Where three 6 mm motor leads come out of a 28 mm wide opening in the underside of a drone motor, this cover turns them downward and anchors them. Taking z = 0 as the motor's flat underside and x from its axis, the leads bend at 18 mm radius and leave in a triangle of 6.4 mm pitch about x 62.85, y 0.75; M3 threads wait at x 49, y ±17.5, and a rubber plug 6 mm high, tapering from 17.5 x 13.9 to 17.1 x 13.5 mm, is pushed in from above. Nothing may hang below z -24 or stand more than 82 mm from the axis, resin is poured in after fitting, a pull of 100 N must be held, and 40,000 a year will meet pesticide mist and rinsing.

The pull comes straight down the leads, so the neck ends in a 1.5 mm ledge that catches the plug. The mouth follows the outline of the three leads with 0.2 mm of play.

PA6-GF30 in a V0 grade is stiff enough at 1.6 mm walls. At this volume it is injection moulded. Everything hollow narrows from foot to mouth, screw holes included, so one straight core forms it without slides.

The hood is 7 mm high. The leads' bend needs more depth than that, and the neck gives it, down to z -17. The neck's bore tapers 2 degrees per side, which wedges the plug, and flares by 1 mm on two sides at the top, where the leads part. The hood stays open toward the axis, and the resin goes in there.

Two bosses, 7.6 mm across and 6 mm high, take the screws. A three-cornered gusset ties each to the side of the hood.

The part in FreeCAD (millimetres):

```python
"""Cable cover."""

import math
import FreeCAD as App
import Part
from FreeCAD import Vector

DRAFT = 1.5
HOOD_X, HOOD_R, HOOD_W, HOOD_H, HOOD_ROUND, HOOD_WALL, HOOD_EDGE = 55.5, 71, 32, 7, 5, 1.6, 1
HOOD_SCREW_X = 49
HOOD_SCREW_Y = 17.5
HOOD_BOSS_D, HOOD_BOSS_H, HOOD_CLEAR = 7.6, 6, 3.4
GUSSET_X = 64.5
OUTLET_X, OUTLET_L, OUTLET_W, OUTLET_H, OUTLET_DRAFT, OUTLET_BLEND = 62.85, 20, 16.4, 17, 2, 1.5
LEDGE_T, MOUTH_PLAY, FLARE = 1.5, 0.2, 1  # the grommet sits on a ledge behind the mouth, and the bore flares where the leads part
GROMMET_Z = LEDGE_T - OUTLET_H
LEAD_D = 6
LEAD_PITCH = 6.4
LEADS_Y = 0.75


def polar(r, angle):
    return r * math.cos(math.radians(angle)), r * math.sin(math.radians(angle))


def lean(height, angle=DRAFT):
    return height * math.tan(math.radians(angle))


def radius_of(point):
    return math.hypot(point.x, point.y)


def middle(edge):
    return edge.valueAt((edge.FirstParameter + edge.LastParameter) / 2)


def rounded(centres, r):
    """A closed outline with an arc about each centre, counterclockwise, and lines between the arcs."""
    up = Vector(0, 0, 1)
    edges = []
    for i, centre in enumerate(centres):
        before, after = centres[i - 1], centres[(i + 1) % len(centres)]
        start = (centre - before).cross(up).normalize()
        end = (after - centre).cross(up).normalize()
        halfway = (start + end).normalize()
        edges.append(Part.Arc(centre + start * r, centre + halfway * r, centre + end * r).toShape())
        edges.append(Part.makeLine(centre + end * r, after + end * r))
    return Part.Wire(edges)


HOOD_SCREWS = [(HOOD_SCREW_X, side * HOOD_SCREW_Y) for side in (1, -1)]
LEAD_ANGLES = (150, 270, 30)  # U, V and W in the harness
LEAD_PLACES = [(x, y + LEADS_Y) for x, y in (polar(LEAD_PITCH / math.sqrt(3), a) for a in LEAD_ANGLES)]  # about the middle of the outlet


def hood_shape(inset):
    """The arched hood, or the room under it."""
    width, height = HOOD_W - 2 * inset, HOOD_H - inset
    foot = lean(height, 3)
    x = HOOD_X - inset
    points = [
        Vector(x, -width / 2 - foot, 0),
        Vector(x, -width / 2, -height),
        Vector(x, width / 2, -height),
        Vector(x, width / 2 + foot, 0),
    ]
    arch = Part.Face(Part.makePolygon(points + points[:1])).extrude(Vector(HOOD_R, 0, 0))
    corners = [e for e in arch.Edges if e.Length > HOOD_R - 1 and e.CenterOfMass.z < -1]
    arch = arch.makeFillet(HOOD_ROUND - inset, corners)
    end = Part.makeCone(
        HOOD_R - inset - lean(HOOD_H + 1, 3), HOOD_R - inset + lean(1, 3), HOOD_H + 2, Vector(0, 0, -HOOD_H - 1)
    )
    end.rotate(Vector(0, 0, 0), Vector(0, 0, 1), 180)  # keeps the seam of the cone away from the hood
    return arch.common(end)


def outlet_outline(inset, z, flare=0.0):
    """The oblong neck of the cable cover at a height, or its bore."""
    grown = lean(z + OUTLET_H, OUTLET_DRAFT) - inset
    r = OUTLET_W / 2 + grown - 0.5
    x = OUTLET_L / 2 + grown - r
    y = OUTLET_W / 2 + grown + flare - r
    return rounded([Vector(OUTLET_X + i * x, j * y, z) for i, j in ((1, 1), (-1, 1), (-1, -1), (1, -1))], r)


def outlet_bore():
    """From the ledge to the foot of the cover."""
    roof = HOOD_WALL - HOOD_H
    sections = ((GROMMET_Z, 0), (roof - 3 * FLARE, 0), (roof, FLARE), (0, FLARE))
    return Part.makeLoft([outlet_outline(HOOD_WALL, z, flare) for z, flare in sections], True, True)


def cover_room():
    """All that is hollow in the cable cover; it narrows from the foot to the mouth, as do the screw holes."""
    # the neck overhangs the open side of the hood
    outlines = []
    for z in (0, HOOD_WALL - HOOD_H):
        x, y = OUTLET_L / 4 - lean(-z, 3), OUTLET_W / 2 - lean(-z, 3)
        points = [Vector(HOOD_X + i * x, j * y, z) for i, j in ((1, 1), (-1, 1), (-1, -1), (1, -1))]
        outlines.append(Part.makePolygon(points + points[:1]))
    opening = Part.makeLoft(outlines, True, True)

    outlines = []
    for depth in (0, LEDGE_T):
        centres = [Vector(OUTLET_X + x, y, GROMMET_Z - depth) for x, y in LEAD_PLACES]
        outlines.append(rounded(centres, LEAD_D / 2 + MOUTH_PLAY - lean(depth, 1)))
    mouth = Part.makeLoft(outlines, True, True)

    holes = [
        Part.makeCone(HOOD_CLEAR / 2, HOOD_CLEAR / 2 + lean(HOOD_BOSS_H, 1), HOOD_BOSS_H, Vector(x, y, -HOOD_BOSS_H))
        for x, y in HOOD_SCREWS
    ]
    return hood_shape(HOOD_WALL).multiFuse([outlet_bore(), opening, mouth] + holes).removeSplitter()


hood = hood_shape(0)
hood = hood.makeFillet(
    HOOD_EDGE,
    [e for e in hood.Edges if middle(e).z < -1 and (middle(e).x < HOOD_X + 0.1 or radius_of(middle(e)) > HOOD_R - 1)],
)

neck = Part.makeLoft([outlet_outline(0, -OUTLET_H), outlet_outline(0, 0)], True)
neck = neck.makeFillet(HOOD_EDGE, [e for e in neck.Edges if middle(e).z < -OUTLET_H + 0.1])

# the neck is blended into the hood where their surfaces meet
cover = hood.fuse(neck).removeSplitter()
meeting = [
    e
    for e in cover.Edges
    if middle(e).z < -1
    and all(s.Shells[0].distToShape(Part.Vertex(middle(e)))[0] < 0.01 for s in (hood, neck))
]
cover = cover.makeFillet(OUTLET_BLEND, meeting)

bosses = [
    Part.makeCone(HOOD_BOSS_D / 2, HOOD_BOSS_D / 2 + lean(HOOD_BOSS_H, 3), HOOD_BOSS_H, Vector(x, y, -HOOD_BOSS_H))
    for x, y in HOOD_SCREWS
]

# a three-cornered gusset runs from each boss to the side of the hood
wall, boss = HOOD_W / 2 - HOOD_WALL, HOOD_SCREW_Y + HOOD_BOSS_D / 2
outlines = []
for z, back, tip in ((0, 0, GUSSET_X), (1 - HOOD_BOSS_H, 0.5, HOOD_X + 1.5)):
    points = [
        Vector(HOOD_SCREW_X, wall + 0.4 + back, z),
        Vector(tip, wall + 0.4 + back / 2, z),
        Vector(tip, HOOD_W / 2 + 0.2 - back, z),
        Vector(HOOD_SCREW_X + 1, boss - back, z),
    ]
    outlines.append(Part.makePolygon(points + points[:1]))
gusset = Part.makeLoft(outlines, True)
gussets = [gusset, gusset.mirror(Vector(0, 0, 0), Vector(0, 1, 0))]

cover = cover.multiFuse(bosses + gussets).removeSplitter()
cover = cover.cut(cover_room()).removeSplitter()

result = cover
Part.show(result)
```
